A robot's elbow housing needs a hollow stub on one side to run in a ball bearing of 80 x 100 x 10 mm, 800 a year. Measured outward from the housing's side face, the bearing lies from 9.5 to 19.5 mm; the housing offers an 84 mm bore and eight M3 threads on a 92 mm circle, the surrounding bore is 100 mm, a motor end 44 mm across stands out along the axis to 23.5 mm, and a cable harness must pass beside it and be tied to the stub. The bearing carries about 250 N with acceleration, and it lies inside sealed covers.

The stub has to be round, hollow and true, so it is turned from 6061-T6. A short pilot, 84 mm less 0.04 mm, centres it in the housing. A flange 99 mm across and 4 mm thick takes the eight M3 screws and still clears the 100 mm bore.

A shoulder at 9.5 mm locates the bearing, and the seat is 80.012 mm so that the inner ring grips. The wall under the ring is 3 mm, which is ample for 250 N.

The outer end keeps a 5 mm web with a 48 mm hole, 2 mm clear of the motor all round. A window milled through the web, open to that hole, lets the harness by. Two M3 threads in the web, 32 mm from the axis, hold a bracket to which the harness is tied, so the wires turn with the elbow.

CAD program (CadQuery, mm):

```python
"""Elbow journal."""

import math
import cadquery as cq

PLAY = 0.04
BREAK = 0.3  # chamfers of turned edges
JOURNAL_GRIP = 0.004
CLEARANCE = {3: 3.4, 4: 4.5, 5: 5.5, 6: 6.6, 8: 9}
ENCODER = (44, 24)  # (across, long)
ELBOW_BEARING = (80, 87, 100, 10)
BEARING_3_AT, JOURNAL_PILOT, JOURNAL_FLANGE, JOURNAL_BORE = 62, 84, (99, 4), 74  # BEARING_3_AT and ELBOW_FACE are measured from the housing's middle plane
JOURNAL_BOLTS = (92, 8, 3)  # circle, count, m
JOURNAL_WAY, JOURNAL_TIE = [(-13, -18, 14), (0, -16.5, 20), (13, -18, 14), (0, 0, 20)], (23, 0)
ELBOW_FACE = 52.5
BRACKET_HOLES = 10
LOW_BRACKET = (9, 14)


def polar(radius, angle, centre=(0, 0)):
    return centre[0] + radius * math.cos(math.radians(angle)), centre[1] + radius * math.sin(math.radians(angle))


def band(workplane, circles):
    """The outline of a band laid anticlockwise round circles (u, v, radius)."""
    normals = []
    for (ua, va, ra), (ub, vb, rb) in zip(circles, circles[1:] + circles[:1]):
        length = math.hypot(ub - ua, vb - va)
        normals.append(math.degrees(math.atan2(vb - va, ub - ua) + math.asin((ra - rb) / length)) - 90)
    for k, (u, v, r) in enumerate(circles):
        come = normals[k - 1]
        turn = (normals[k] - come) % 360
        start = polar(r, come, (u, v))
        workplane = workplane.lineTo(*start) if k else workplane.moveTo(*start)
        workplane = workplane.threePointArc(polar(r, come + turn / 2, (u, v)), polar(r, come + turn, (u, v)))
    return workplane.close()


JOURNAL_END = BEARING_3_AT + ELBOW_BEARING[3]
JOURNAL_LENGTH, JOURNAL_WEB = JOURNAL_END - ELBOW_FACE, 5

START = -3
PILOT = JOURNAL_PILOT - PLAY
FLANGE, FLANGE_TOP = JOURNAL_FLANGE
SHOULDER, SHOULDER_TOP = ELBOW_BEARING[0] + 4, BEARING_3_AT - ELBOW_FACE
SEAT = ELBOW_BEARING[0] + 3 * JOURNAL_GRIP
RELIEF = JOURNAL_BORE + 4
WEB_BORE, WEB_AT = ENCODER[0] + 4, JOURNAL_LENGTH - JOURNAL_WEB

# (diameter, z) corners, with the outer edges broken
outside = [
    (PILOT - 2 * BREAK, START), (PILOT, START + BREAK), (PILOT, 0),
    (FLANGE - 2 * BREAK, 0), (FLANGE, BREAK), (FLANGE, FLANGE_TOP - BREAK), (FLANGE - 2 * BREAK, FLANGE_TOP),
    (SHOULDER, FLANGE_TOP), (SHOULDER, SHOULDER_TOP - BREAK), (SHOULDER - 2 * BREAK, SHOULDER_TOP),
    (SEAT, SHOULDER_TOP), (SEAT, JOURNAL_LENGTH - BREAK), (SEAT - 2 * BREAK, JOURNAL_LENGTH),
]
inside = [
    (RELIEF + 2 * BREAK, START), (RELIEF, START + BREAK), (RELIEF, FLANGE_TOP),
    (JOURNAL_BORE + 2 * BREAK, FLANGE_TOP), (JOURNAL_BORE, FLANGE_TOP + BREAK), (JOURNAL_BORE, WEB_AT),
    (WEB_BORE + 2 * BREAK, WEB_AT), (WEB_BORE, WEB_AT + BREAK),
    (WEB_BORE, JOURNAL_LENGTH - BREAK), (WEB_BORE + 2 * BREAK, JOURNAL_LENGTH),
]

journal = (
    cq.Workplane("XZ")
    .polyline([(d / 2, z) for d, z in outside + inside[::-1]])
    .close()
    .revolve(360, (0, 0), (0, 1))
)

# way of the harness
way = band(cq.Workplane("XY", origin=(0, 0, WEB_AT - 0.5)), JOURNAL_WAY).extrude(JOURNAL_WEB + 0.5)

# screws
circle, count, m = JOURNAL_BOLTS
screws = (
    cq.Workplane("XY")
    .polarArray(circle / 2, 0, 360, count)
    .circle(CLEARANCE[m] / 2)
    .extrude(FLANGE_TOP)
)

# tie bracket
tie_bracket = (
    cq.Workplane("XY", origin=(0, 0, WEB_AT))
    .pushPoints([(JOURNAL_TIE[0] + LOW_BRACKET[0], JOURNAL_TIE[1] + s * BRACKET_HOLES / 2) for s in (-1, 1)])
    .circle(3 / 2)
    .extrude(JOURNAL_WEB)
)

result = journal.cut(way).cut(screws).cut(tie_bracket)
```
